A print head with a printed nylon body needs a firm face by which it goes on and off a robot. On the robot's side it meets a flat Ø135 disc with a Ø50 recess 4 mm deep, four M6 threads on Ø122 at 21° either side of 0° and 180°, and a Ø8 pin on Ø80 at 180°. On the head's side the nylon mount has a Ø105 recess, 13.5 mm deep, whose floor takes the load. Four M6 ties on Ø80, at 60°, 120°, 240° and 300°, squeeze the mount with 16 kN in all, each over a Ø14 spring washer. Two Ø8 dowels at 90° and 270° clock it. The joint sees 244 N m of twist at peak. The four outer screws must be driven from the head's side while the ties stay tight. 120 a year.

Two sets of screws have to work without disturbing each other, which suggests a stepped disc. A thin outer rim takes the screws that come off at each change. A thick hub presses on the nylon and holds the ties.

I turn it from 6061. The rim is Ø135 and 6 mm thick, and the hub is Ø104, 14 mm higher. That is half a millimetre more than the mount's recess is deep, so all the squeeze goes to the recess floor and none to the rim. The rim screws' heads pass the hub with 4 mm to spare.

The ties enter from the robot's side. Their counterbores, Ø15 by 9 mm, hide head and washer below the face and leave 11 mm of metal for 4 kN each. A pilot of Ø49.96, 3.5 mm high, centres the head without touching bottom.

The part in build123d (millimetres):

```python
"""Head plate."""

import math
from collections import namedtuple
from build123d import *

CLEAR = {3: 3.4, 4: 4.5, 5: 5.5, 6: 6.6, 8: 9, 10: 11, 12: 13.5, 14: 15.5, 16: 17.5}
COUNTERBORE = {4: 8, 5: 10, 6: 11, 8: 15, 10: 18, 12: 20, 14: 24}
DOWEL, SMALL_DOWEL = 8, 5
DOWEL_LENGTH = {DOWEL: 20, SMALL_DOWEL: 12}
LEAD_IN = 0.5
UP = (0, 0, 1)
DOWN = (0, 0, -1)


def plane(at, way):
    """The plane through a point that faces a way."""
    return Plane(at, x_dir=(0, 1, 0) if abs(way[0]) == 1 else (1, 0, 0) if way[0] == 0 else (way[2], 0, -way[0]), z_dir=way)


def place(at, way=UP):
    return plane(at, way).location


def polar(r, angle, centre=(0, 0)):
    return centre[0] + r * math.cos(math.radians(angle)), centre[1] + r * math.sin(math.radians(angle))


def circle(centre, way, d, angles):
    """Points on a pitch circle about an axis."""
    u, v = ((1, 0, 0), (0, 1, 0)) if way[2] else ((1, 0, 0), (0, 0, 1)) if way[1] else ((0, 1, 0), (0, 0, 1))
    return [Vector(centre) + Vector(u) * a + Vector(v) * b for a, b in (polar(d / 2, angle) for angle in angles)]


def outline(points):
    """A sketch through corners (x, y) or (x, y, radius); a radius is cut down to what its two sides leave it."""
    if sum(a[0] * b[1] - a[1] * b[0] for a, b in zip(points, points[1:] + points[:1])) < 0:
        points = points[::-1]
    spots = [Vector(*p[:2]) for p in points]
    sides = [b - a for a, b in zip(spots, spots[1:] + spots[:1])]
    turns = [math.radians(sides[k - 1].get_angle(sides[k])) for k in range(len(spots))]
    reach = [p[2] * math.tan(turn / 2) if len(p) > 2 else 0 for p, turn in zip(points, turns)]
    room = [min(1, (edge.length - 0.2) / max(a + b, 1e-9)) for edge, a, b in zip(sides, reach, reach[1:] + reach[:1])]
    with BuildSketch() as sketch:
        with BuildLine():
            ends = []
            for k, spot in enumerate(spots):
                back, on, t = sides[k - 1].normalized(), sides[k].normalized(), max(0, reach[k] * min(room[k - 1], room[k]))
                ends.append((spot - back * t, spot + on * t))
                if t:
                    TangentArc(*ends[k], tangent=back)
            for (_, a), (b, _) in zip(ends, ends[1:] + ends[:1]):
                Line(a, b)
        make_face()
    return sketch.sketch


def spin(on, profile, mode=Mode.ADD, arc=360):
    """Revolves a profile (r, z) about the normal of a plane."""
    revolve(on.location * (Plane.XZ * outline(profile)), Axis(on.origin, on.z_dir), arc, mode=mode)


Turning = namedtuple("Turning", "outside inside chamfer", defaults=((), 0.5))


def contour(steps, chamfer, sign):
    """The points (r, z) along a row of steps, with its outer corners chamfered; sign is -1 in a bore."""
    points = []
    for k, step in enumerate(steps):
        d0, z0, z1, d1 = *step[:3], step[3] if len(step) > 3 else step[0]
        before = sign * (d0 - (steps[k - 1][3:] or steps[k - 1])[0]) if k else 99
        after = sign * (d1 - steps[k + 1][0]) if k + 1 < len(steps) else 99
        c = chamfer if d0 == d1 and d0 > 6 and (sign < 0 or z1 - z0 > 6 * chamfer) else 0
        groove = lambda j: 0 < j < len(steps) - 1 and sign > 0 and steps[j][0] < min(steps[j - 1][0], steps[j + 1][0])
        points += [(d0 / 2 - sign * c, z0), (d0 / 2, z0 + c)] if c and before > 3 * c and not groove(k - 1) else [(d0 / 2, z0)]
        points += [(d1 / 2, z1 - c), (d1 / 2 - sign * c, z1)] if c and after > 3 * c and not groove(k + 1) else [(d1 / 2, z1)]
    return [p for k, p in enumerate(points) if not k or p != points[k - 1]]


def turned(shape, on=Plane.XY, mode=Mode.ADD):
    outside = contour(shape.outside, shape.chamfer, 1)
    inside = contour(shape.inside, shape.chamfer, -1) or [(0, outside[0][1]), (0, outside[-1][1])]
    spin(on, outside + inside[::-1], mode)


class Holes(namedtuple("Holes", "name way at d depth pitch through sink reamed above lead", defaults=(0, False, None, False, 0, 0))):
    """A row of a hole table. With a pitch the holes are tapped to their depth; sink is a counterbore (d, depth); above is metal over the face; lead is a chamfer."""

    @property
    def drilled(self):
        return self.depth + (0 if self.through else 3 * self.pitch)

    def tools(self):
        sink_d, sink = self.sink or (0, 0)
        steps = [(sink_d, self.above, -sink)] * bool(self.sink) + [(self.d, -sink if self.sink else self.above, -self.depth)]
        steps += [(self.d - self.pitch, -self.depth, -self.drilled)] * (self.drilled > self.depth)
        rim, *wall = [(d / 2, z) for d, top, low in steps for z in (top, low)]
        mouth = [(self.d / 2 + self.lead + self.above, self.above), (self.d / 2, -self.lead)] if self.lead else [rim]
        with BuildPart(mode=Mode.PRIVATE) as tool:
            spin(Plane.XY, [(0, self.above), *mouth, *wall, (0, -self.drilled)])
        return [place(p, self.way) * tool.part for p in self.at]

    def seats(self, lift=0):
        """Where the heads of the screws bear."""
        return [place(Vector(p) + Vector(self.way) * (lift - (self.sink or (0, 0))[1]), self.way) for p in self.at]

    def threads(self):
        ends = [(Vector(p), Vector(p) - Vector(self.way) * self.depth) for p in self.at if self.pitch]
        return [{"male": False, "d": self.d, "pitch": self.pitch, "from": tuple(a), "to": tuple(b)} for a, b in ends]


def clearance(name, way, at, size, depth, sink=0, **more):
    return Holes(name, way, at, CLEAR[size], depth, 0, True, (COUNTERBORE[size], sink) if sink else None, **more)


def dowelled(way, at, depth=0, through=False, d=DOWEL):
    return Holes("Dowel hole", way, at, d, depth or DOWEL_LENGTH[d] / 2 + 1, through=through, reamed=True, lead=LEAD_IN)


def machine(*tables):
    """Cuts every row of holes in the tables."""
    cuts = [cut for table in tables for cut in table]
    for cut in sorted(cuts, key=lambda cut: isinstance(cut, Holes)):
        add(cut.tools(), mode=Mode.SUBTRACT, clean=False)


HEAD_ADAPTER_D = 135
HEAD_BORE = 30
HEAD_PILOT = 50
HEAD_PILOT_DEPTH = 4
HEAD_RIM_T, HEAD_HUB_D, HEAD_PLATE_T = 6, 104, 20
HEAD_PCD, HEAD_ANGLES = 122, [turn + way * 21 for turn in (0, 180) for way in (-1, 1)]
MOUNT_PCD, MOUNT_ANGLES, MOUNT_DOWEL_ANGLES, HEAD_DOWEL_ANGLES = 80, [60, 120, 240, 300], [90, 270], [180]
PILOT_PLAY = 0.04
HEAD_PLATE = Turning(
    [(HEAD_PILOT - PILOT_PLAY, 0.5 - HEAD_PILOT_DEPTH, 0), (HEAD_ADAPTER_D, 0, HEAD_RIM_T), (HEAD_HUB_D, HEAD_RIM_T, HEAD_PLATE_T)],
    [(HEAD_BORE, 0.5 - HEAD_PILOT_DEPTH, HEAD_PLATE_T)],
)
HEAD_HOLES = clearance("Rim holes", UP, circle((0, 0, HEAD_RIM_T), UP, HEAD_PCD, HEAD_ANGLES), 6, HEAD_RIM_T)
HEAD_PLATE_DOWELS = dowelled(UP, circle((0, 0, HEAD_PLATE_T), UP, MOUNT_PCD, MOUNT_DOWEL_ANGLES))
TIE_HOLES = clearance("Tie holes", DOWN, circle((0, 0, 0), UP, MOUNT_PCD, MOUNT_ANGLES), 6, HEAD_PLATE_T)._replace(sink=(15, 9))
HEAD_PLATE_REAR = [TIE_HOLES, dowelled(DOWN, circle((0, 0, 0), UP, MOUNT_PCD, HEAD_DOWEL_ANGLES))]

with BuildPart() as plate:
    turned(HEAD_PLATE)
    machine(HEAD_PLATE_REAR, [HEAD_HOLES, HEAD_PLATE_DOWELS])

result = plate.part
```
